This is the right side panel of a 10 t load cart. It closes off the wheels and cables, and passes lifting forces into the frame.

Heights are from the floor; lengths are from the cart's middle, positive away from the control end.

- Top: under the deck plate, at 592 mm. Bottom: between 100 and 150 mm, to keep feet out.
- Ends: between two end panels whose inner faces lie at ±1,883.65 mm.
- Inside, it meets a lengthwise beam from 492 to 592 mm, and upright braces at -1,425, -1,075, -810, -543, 263, 690, 1,240, 1,425 and 1,610 mm that reach down to 200 mm.
- A hand lever's pad, 180 x 130 mm, sits inside at -230 mm, 335 mm high.
- Outside, a lifting lug joins it at ±1,425 mm, from 444 to 552 mm. Each may carry 13.7 kN.
- All neighbours are weldable steel.
- 40 a year.

The braces and the beam already give this panel its stiffness, so it can be a flat plate without folds. I cut it from S235 plate 6.35 mm thick, which welds readily to its neighbours.

Its length is 3,767.3 mm, the distance between the inner faces of the end panels, so the corners close without a return flange. Its height is 470 mm. Hung from 592 mm, the lower edge stands 122 mm above the floor, inside the range asked for. The plate alone does not keep feet out, though: a shoe goes under 122 mm, and a driven wheel rolls 160 mm in from the panel's outer face. So thirteen M6 studs, 20 mm long and 300 mm apart, stand along the outside of its lower edge, 146 mm above the floor. With wide washers and self-locking nuts they hold a polyethylene strip, 10 mm thick and 140 mm deep, that ends 30 mm above the floor; from -320 to -80 mm the strip is notched up to the plate's edge, so that a hand reaches the lever. The nearest wheel is 755 mm from that notch. Polyethylene grows by up to 0.2 mm per metre and degree, which is 9 mm at the last stud over 25 degrees, so all the strip's holes but the middle one are slots 30 mm long. The strip is a part of its own, which I ask the lead engineer to add to the cart; the cart must not run without it.

Each lug stands directly opposite a brace at ±1,425 mm. The 13.7 kN pull therefore goes through the plate into the brace and the beam, and does not have to bend an open panel.

There are no holes, because everything that meets the panel is welded on, the strip's studs too. The plate weighs about 88 kg, so it goes to the welding fixture by hoist. Laser cutting gives straight edges for the long welds.

CAD program (OpenSCAD, mm):

```openscad
// Right skirt, drawn lying flat: x runs along the cart from its middle, y is the height above the floor, and the inner face is on z = 0.

$fn = 96;

PL6 = 6.35;
PL8 = 7.94;
LENGTH = 3800;
HEIGHT = 600;
OVERHANG = 10;
SKIRT_H = 470;
UNDER = HEIGHT - PL8;
HEM = UNDER - SKIRT_H;
END_Y = LENGTH / 2 - OVERHANG;
IN_Y = END_Y - PL6;
// M6 weld studs for the foot guard's strip, so far above the lower edge
STUD_D = 6;
STUD_L = 20;
STUD_UP = 24;
STUDS = 13;
STUD_PITCH = 300;
eps = 0.01;

module skirt() {
    translate([-IN_Y, HEM, 0])
        cube([2 * IN_Y, SKIRT_H, PL6]);
    for (i = [0 : STUDS - 1])
        translate([(i - (STUDS - 1) / 2) * STUD_PITCH, HEM + STUD_UP, PL6 - eps])
            cylinder(d = STUD_D, h = STUD_L + eps);
}

skirt();
```
